The wall between a servo motor and its gear supports the front of the rotor, keeps gear grease out of the motor and joins the two. From its gear-side face, the gear's 56 mm spigot enters 3 mm, with six M4 screws on an 82 mm circle and twelve passages for M5 machine screws on the same circle; a 12 × 25 × 5 mm shaft seal comes next, then a wave spring needing 1.5 mm of room, and a 15 × 28 × 7 mm ball bearing starting at 11 mm, free to slide. The motor housing, with a 56 mm bore and six M3 screws on a 67 mm circle, seats behind, and its live winding, which needs 3 mm of air, begins 20 mm from the face and 17.6 mm from the axis; 1,200 are made a year, for 6,500 rpm and water jets.

All the seats are round and share one axis, so the piece is turned from a 6061-T6 billet and drilled. The aluminium also leads motor heat to the machine.

The plate is 93 mm in diameter and 6 mm thick, and the M4 screws find their threads in it. The M3 heads sink 3.3 mm into its face, so the gear can seat flat over them.

Seal and spring are parted by a web 1 mm thick with a 23 mm hole. The spring rests on this web, not on the seal, and pushes on the bearing's outer ring, which slides as the shaft grows.

Behind the plate a 5 mm long spigot centres the housing. The bearing hub tapers from 38 to 31 mm, which leaves 1.5 mm of wall at its end and more than 3 mm of air to the winding. An O-ring lies in a recess 0.75 mm deep round the gear's spigot.

The part in FreeCAD (millimetres):

```python
"""Front shield."""

from math import cos, radians, sin, tan
import FreeCAD as App
import Part
from FreeCAD import Vector


def C(size):
    return "chamfer", size


def R(size):
    return "radius", size


CLEAR = {2.5: 2.7, 3: 3.4, 4: 4.5, 5: 5.5}  # clearance holes
m3_bore, m3_sunk = 6, 3.3  # counterbore for an M3 cap screw
slip = 0.02  # comes off the male side of the inner pilots and seats
flange_d = 93
front_pilot_d = 56
nest_d, nest_deep = front_pilot_d + 2.8, 0.75
bolt_circle = 82
motor_holes = (bolt_circle, 6, 15)
front_bearing = (15, 28, 7)
shaft_seal = (12, 25, 5)
spring_room = 1.5
plate_t, shield_spigot_l, shield_socket, shield_web_d, shield_web_t = 6, 5, 3.5, 23, 1
front_hub_root_d, front_hub_d = 38, 31
spring_seat = shield_socket + shaft_seal[2] + shield_web_t
front_seat = spring_seat + spring_room
front_shield_l = front_seat + front_bearing[2] - 0.5
housing_holes = (67, 6, 0)
shield_mount_holes = (bolt_circle, 12, 0)
front_shield_outside = [(flange_d, 0, C(0.3)), (flange_d, plate_t, C(0.5)), (front_pilot_d - slip, plate_t), (front_pilot_d - slip, plate_t + shield_spigot_l, C(0.5)),
                        (front_hub_root_d, plate_t + shield_spigot_l, R(2)), (front_hub_d, front_shield_l, R(0.5))]
front_shield_inside = [(nest_d, 0), (nest_d, nest_deep), (front_pilot_d, nest_deep, C(0.3)), (front_pilot_d, shield_socket),
                       (shaft_seal[1], shield_socket, C(0.5)), (shaft_seal[1], shield_socket + shaft_seal[2]), (shield_web_d, shield_socket + shaft_seal[2]),
                       (shield_web_d, spring_seat), (front_bearing[1], spring_seat), (front_bearing[1], front_shield_l, C(0.5))]


def cornered(points):
    """A closed outline with its corners cut. For each point: its ends, as (place, middle of the arc that leads there or None)."""
    flat = [Vector(point[0] / 2, 0, point[1]) for point in points]
    ends = []
    for k, point in enumerate(points):
        if len(point) == 2:
            ends.append([(flat[k], None)])
            continue
        kind, size = point[2]
        back, on = (flat[k - 1] - flat[k]).normalize(), (flat[(k + 1) % len(flat)] - flat[k]).normalize()
        leg, middle = size, None
        if kind == "radius":
            half_angle = back.getAngle(on) / 2
            leg = size / tan(half_angle)
            middle = flat[k] + (back + on).normalize() * (size / sin(half_angle) - size)
        ends.append([(flat[k] + back * leg, None), (flat[k] + on * leg, middle)])
    return ends


def section(outside, inside):
    """Half the section of a turned piece, with its chamfers and radii."""
    points = [end for ends in cornered(outside + inside[::-1]) for end in ends]
    edges = []
    for (start, _), (end, middle) in zip(points, points[1:] + points[:1]):
        curve = Part.Arc(start, middle, end) if middle else Part.LineSegment(start, end)
        edges.append(curve.toShape())
    return Part.Face(Part.Wire(edges))


def spots(circle, z=0):
    """The places of a hole circle in the plane z."""
    pcd, count, first = circle
    angles = [radians(first + 360 * k / count) for k in range(count)]
    return [Vector(pcd / 2 * cos(a), pcd / 2 * sin(a), z) for a in angles]


shield = section(front_shield_outside, front_shield_inside).revolve(Vector(0, 0, 0), Vector(0, 0, 1), 360)

through = front_shield_l + 2
holes = []
for spot in spots(housing_holes, -1):
    holes.append(Part.makeCylinder(CLEAR[3] / 2, through, spot))
    holes.append(Part.makeCylinder(m3_bore / 2, m3_sunk + 1, spot))
for spot in spots(shield_mount_holes, -1):
    holes.append(Part.makeCylinder(CLEAR[5] / 2, through, spot))
for spot in spots(motor_holes, -1):
    holes.append(Part.makeCylinder(4 / 2, through, spot))

result = shield.cut(holes)
Part.show(result)
```
